The middle one of three concentric shafts in a robot's forearm drives the wrist's bend. Lengths x in mm are from the elbow axis.

- Rear: ball bearing 30 x 13 at x 181 to 194, held by a circlip behind it; then a gear with a 30 bore at 194 to 211, key 6 x 6 x 14.
- Around it: a tube of 38 bore, from x 212 to 899.
- Inside: a 15 mm shaft, carried by this one in two needle bearings, 21 outside and 16 long, at x 180 and 859. A 3 mm seal, 21 outside, follows the first.
- Front: a coupling sleeve, with a press seat of 31 from x 891 and an involute spline 30 x 0.6 x 48 at x 911 to 929. Beyond it, the wrist's next bearing is at x 1,031 to 1,047.
- 40 N m at peak, 2,000 rpm. 150 needed yearly.

Between a 15 mm shaft and a 38 mm tube there is room only for a slim tube, so this one is 32 mm outside and 17 mm inside, 753 mm long. It is turned from 42CrMo4.

Held 0.85 m apart and carrying the inner shaft, it would whirl at about 5,000 rpm, well above the 2,000 rpm it runs at.

At the rear the outside drops to 30 mm. The step at x 211 stops the gear, and gear, bearing and circlip then hold one another. The bore opens to 21 mm at each end for the needle bearings, and at the rear for the seal too.

The keyseat is 3.5 mm deep. It leaves 3 mm of wall for most of its length, but only 1 mm where it reaches over the seal's seat; that is the spot to watch.

In front come a 9 mm press seat and the hobbed spline. The neck where the hob runs out, 27 mm over a 21.4 mm bore, sees 17 MPa at 40 N m.

The model, in build123d:

```python
"""Middle shaft. The lengths x from the elbow axis run along z here, with the elbow axis at z = 0."""

import math
from typing import NamedTuple
from build123d import *

FOREARM_LENGTH = 1230
GEAR_CASE_REAR = 180
BACKLASH = 0.08
SPLINE, SPLINE_PLAY, HOB_RUN = 0.6, 0.02, 10  # the wrist shafts' involute splines: module, play, and the neck that the hob runs out in
PITCH = {3: 0.5, 4: 0.7, 5: 0.8, 6: 1, 8: 1.25, 10: 1.5, 12: 1.75, 16: 2, 20: 2.5, 40: 1.5}
TIGHT = 0.03
SNUG = 0.016
KEYS = {12: (4, 4, 12), 15: (5, 5, 12), 20: (6, 6, 18), 22: (6, 6, 28), 30: (6, 6, 14), 32: (10, 8, 32), 50: (6, 6, 20)}  # the hollow 30 and 50 shafts take small keys
X, Y, Z = Vector(1, 0, 0), Vector(0, 1, 0), Vector(0, 0, 1)
CUT = Mode.SUBTRACT


def facing(at, out, turn=0):
    """The place at a point whose z looks along out."""
    return Plane(at, Y if abs(out.X) > 0.999 else X - out * out.X, out).location * Rot(0, 0, turn)


def level(z):
    return Plane.XY.offset(z)


def polar(r, angle, z=0):
    return Vector(r * math.cos(math.radians(angle)), r * math.sin(math.radians(angle)), z)


def outline(*corners):
    """A face through corners (x, y) or (x, y, radius)."""
    spots, edges, ends = [Vector(c[0], c[1]) for c in corners], [], []
    for k, corner in enumerate(corners):
        here = spots[k]
        if len(corner) < 3:
            ends.append((here, here))
            continue
        back, on = (spots[k - 1] - here).normalized(), (spots[(k + 1) % len(spots)] - here).normalized()
        reach = corner[2] / math.tan(math.radians(back.get_angle(on)) / 2)
        ends.append((here + back * reach, here + on * reach))
        edges.append(Edge.make_tangent_arc(ends[-1][0], -back, ends[-1][1]))
    edges += [Edge.make_line(ends[k - 1][1], ends[k][0]) for k in range(len(ends)) if (ends[k - 1][1] - ends[k][0]).length > 1e-6]
    face = Face(Wire(edges))
    return face if face.normal_at().Z > 0 else -face


def oblong(x0, x1, y0, y1, radius=0):
    return outline(*[(x, y, radius) if radius else (x, y) for x, y in ((x0, y0), (x1, y0), (x1, y1), (x0, y1))])


def spun(profile, at=(0, 0, 0), along=Z):
    """A profile of (radius, height) revolved about an axis."""
    return facing(at, along) * Solid.revolve(Plane.XZ * outline(*profile), 360, Axis.Z)


def broken(*corners):
    """A turning profile of (radius, z); a third number chamfers that corner."""
    spots, profile = [Vector(c[0], c[1]) for c in corners], []
    for k, corner in enumerate(corners):
        near = (spots[k - 1], spots[(k + 1) % len(spots)])
        profile += [tuple(spots[k] + (n - spots[k]).normalized() * corner[2])[:2] for n in near] if len(corner) > 2 else [corner]
    return profile


class Hole(NamedTuple):
    """Drilled, tapped or reamed, from a mouth that looks along out."""

    at: Vector
    out: Vector
    d: float
    depth: float
    kind: str = "drilled"
    blind: bool = False
    fine: float = 0

    def pitch(self):
        return self.fine or PITCH[self.d]

    def drill(self):
        """The drill's diameter, and how deep that goes."""
        if self.kind == "tapped":
            return round(self.d - self.pitch(), 2), self.depth + 3 * self.pitch() * self.blind
        return (self.d - 0.2, self.depth + 0.5 * self.blind) if self.kind == "reamed" else (self.d, self.depth)

    def solid(self):
        d, depth = self.drill()
        end = [(d / 2, self.depth), (d / 2, depth)] if depth > self.depth else []
        profile = [(0, -1), (self.d / 2, -1), (self.d / 2, self.depth), *end, (0, depth + 0.3 * d * self.blind)]
        return spun(profile, self.at, -self.out)


class Seat(NamedTuple):
    """A milled or bored recess with a lead-in; cored is the hole that is there before."""

    at: Vector
    out: Vector
    d: float
    depth: float
    lead: float = 0
    cored: float = 0

    def solid(self):
        r = self.d / 2
        mouth = [(r + self.lead, 0), (r, self.lead)] if self.lead else [(r, 0)]
        return spun([(0, 0), *mouth, (r, self.depth), (0, self.depth)], self.at, -self.out)


class Flat(NamedTuple):
    """A face milled down from the stock that stands over it."""

    face: Face
    out: Vector
    stock: float = 4

    def solid(self):
        return Solid.extrude(self.face, self.out * self.stock)


def machine(cuts):
    for kind in (Flat, Seat, Hole):
        if tools := [cut.solid() for cut in cuts if isinstance(cut, kind)]:
            add(tools, mode=CUT)


def flank(module, teeth, backlash=BACKLASH):
    """Radius and half angle of an involute tooth, from where the involute starts to the tip."""
    pitch, pressure = module * teeth / 2, math.radians(20)
    base = pitch * math.cos(pressure)
    rolls = [math.sqrt((r / base) ** 2 - 1) for r in (max(base * 1.0005, pitch - 1.25 * module), pitch + module)]
    half = (math.pi * module / 2 - backlash) / (2 * pitch) + math.tan(pressure) - pressure
    steps = [rolls[0] + (rolls[1] - rolls[0]) * k / 4 for k in range(5)]
    return [(base * math.hypot(1, t), math.degrees(half - t + math.atan(t))) for t in steps]


def toothed(module, teeth, backlash=BACKLASH):
    """A spur gear's outline, with a tooth on +x."""
    curve, root, step, edges = flank(module, teeth, backlash), module * (teeth / 2 - 1.25), 360 / teeth, []
    foot = curve[0][1]
    for k in range(teeth):
        rise, fall = ([polar(r, k * step + hand * a) for r, a in curve] for hand in (-1, 1))
        edges += [Edge.make_spline(rise), Edge.make_line(rise[-1], fall[-1]), Edge.make_spline(fall[::-1])]
        if curve[0][0] > root + 1e-6:
            edges += [Edge.make_line(polar(root, k * step - foot), rise[0]), Edge.make_line(fall[0], polar(root, k * step + foot))]
        edges.append(Edge.make_line(polar(root, k * step + foot), polar(root, (k + 1) * step - foot)))
    return Face(Wire(edges))


class Splined(NamedTuple):
    """An involute spline that fits within a shaft's diameter, with a tooth on +x."""

    d: float

    def teeth(self):
        return round(self.d / SPLINE) - 2

    def tip(self):
        return self.d / 2 - 0.05

    def bore(self):
        """The radius of a hub before it is broached."""
        return self.d / 2 - 0.95

    def neck(self, z, toward=1):
        return self.d / 2 - 1.45, self.d / 2 + 1, *sorted((z, z + toward * HOB_RUN))

    def broach(self):
        curve, step = flank(SPLINE, self.teeth(), 0), 360 / self.teeth()
        return [tuple(polar(r, k * step + hand * a))[:2] for k in range(self.teeth()) for hand in (-1, 1) for r, a in curve[::-hand]]

    def hobbed(self, z0, z1):
        hobbed(SPLINE, self.teeth(), z0 - 1, z1 + 1, SPLINE_PLAY)

    def broached(self, z0, z1):
        extrude(level(z0) * outline(*self.broach()), z1 - z0, mode=CUT)


def key_floor(d):
    return d / 2 - {4: 2.5, 5: 3, 6: 3.5, 10: 5}[KEYS[d][0]]


def key_place(d, z):
    return Plane((key_floor(d), 0, z), Z, X).location


def key_outline(d):
    width, _, length = KEYS[d]
    return oblong(-length / 2, length / 2, -width / 2, width / 2, width / 2)


def keyseat(d, z):
    """The seat of a parallel key in a shaft, on +x."""
    return Flat(key_place(d, z) * key_outline(d), X, d / 2 - key_floor(d) + 0.5)


J5_WHEEL_X = GEAR_CASE_REAR + 14
GEAR_FACE = 14
MIDDLE_TAIL = 176
MIDDLE_SPLINE = (301, 319)
BIG_SPLINE = Splined(30)


def turned(profile, grooves=()):
    revolve(Plane.XZ * outline(*profile), Axis.Z)
    for floor, mouth, z0, z1 in grooves:
        revolve(Plane.XZ * oblong(min(floor, mouth), max(floor, mouth), z0, z1), Axis.Z, mode=CUT)


def hobbed(module, teeth, z0, z1, backlash=BACKLASH):
    extrude(level(z0) * Face(Wire.make_circle(module * (teeth / 2 + 2)), [toothed(module, teeth, backlash).outer_wire()]), z1 - z0, dir=Z, mode=CUT)


CIRCLIPS = {15: (14.3, 1), 22: (21, 1.2), 30: (28.6, 1.5), 32: (30.3, 1.5), 40: (37.5, 1.75), 50: (47, 2)}  # DIN 471: groove, thickness


def clip_groove(d, z, toward=1):
    floor, thickness = CIRCLIPS[d]
    return floor / 2, d / 2 + 0.5, *sorted((z, z + toward * (thickness + 0.1)))


WHEEL_HUB = 3 + GEAR_FACE


def from_elbow(ends):
    return tuple(FOREARM_LENGTH - end for end in ends[::-1])


NEEDLE, SEALED_NEEDLE, SPINDLE_SEAL = (15, 21, 12), (15, 21, 16), (15, 21, 3)
NEEDLE_SEAT = (NEEDLE[1] - TIGHT) / 2
MIDDLE_TEETH, SLEEVE_SEAT = from_elbow(MIDDLE_SPLINE), 31
MIDDLE_END, MIDDLE_STEP, MIDDLE_KEY = MIDDLE_TEETH[1], MIDDLE_TEETH[0] - HOB_RUN - 10, J5_WHEEL_X + 9.5
MIDDLE_NEEDLES = (MIDDLE_TAIL + 4, MIDDLE_END - 70)  # they carry the inner shaft, so that it would whirl only at 3900 rpm
MIDDLE_SEAL = MIDDLE_NEEDLES[0] + SEALED_NEEDLE[2]  # it keeps the elbow's oil from between the middle and inner shafts
MIDDLE_SHAFT = broken((NEEDLE_SEAT, MIDDLE_TAIL, 0.5), (15 + SNUG / 2, MIDDLE_TAIL, 0.5), (15 + SNUG / 2, J5_WHEEL_X + WHEEL_HUB), (16, J5_WHEEL_X + WHEEL_HUB), (16, MIDDLE_STEP),
                      ((SLEEVE_SEAT + TIGHT) / 2, MIDDLE_STEP), ((SLEEVE_SEAT + TIGHT) / 2, MIDDLE_STEP + 9), (BIG_SPLINE.tip(), MIDDLE_STEP + 10), (BIG_SPLINE.tip(), MIDDLE_END, 1),
                      (10.7, MIDDLE_END, 0.5), (10.7, MIDDLE_NEEDLES[1] + 18), (NEEDLE_SEAT, MIDDLE_NEEDLES[1] + 17), (NEEDLE_SEAT, MIDDLE_NEEDLES[1]), (8.5, MIDDLE_NEEDLES[1]),
                      (8.5, MIDDLE_SEAL + SPINDLE_SEAL[2]), (NEEDLE_SEAT, MIDDLE_SEAL + SPINDLE_SEAL[2]))
MIDDLE_GROOVES = [clip_groove(30, J5_WHEEL_X - 13, -1), BIG_SPLINE.neck(MIDDLE_TEETH[0], -1)]
MIDDLE_CUTS = [keyseat(30, MIDDLE_KEY)]
profile = MIDDLE_SHAFT
grooves = MIDDLE_GROOVES
cuts = MIDDLE_CUTS
spline = BIG_SPLINE
lengths = [MIDDLE_TEETH]

with BuildPart() as piece:
    turned(profile, grooves)
    for ends in lengths:
        spline.hobbed(*ends)
    machine(cuts)

result = piece.part
```
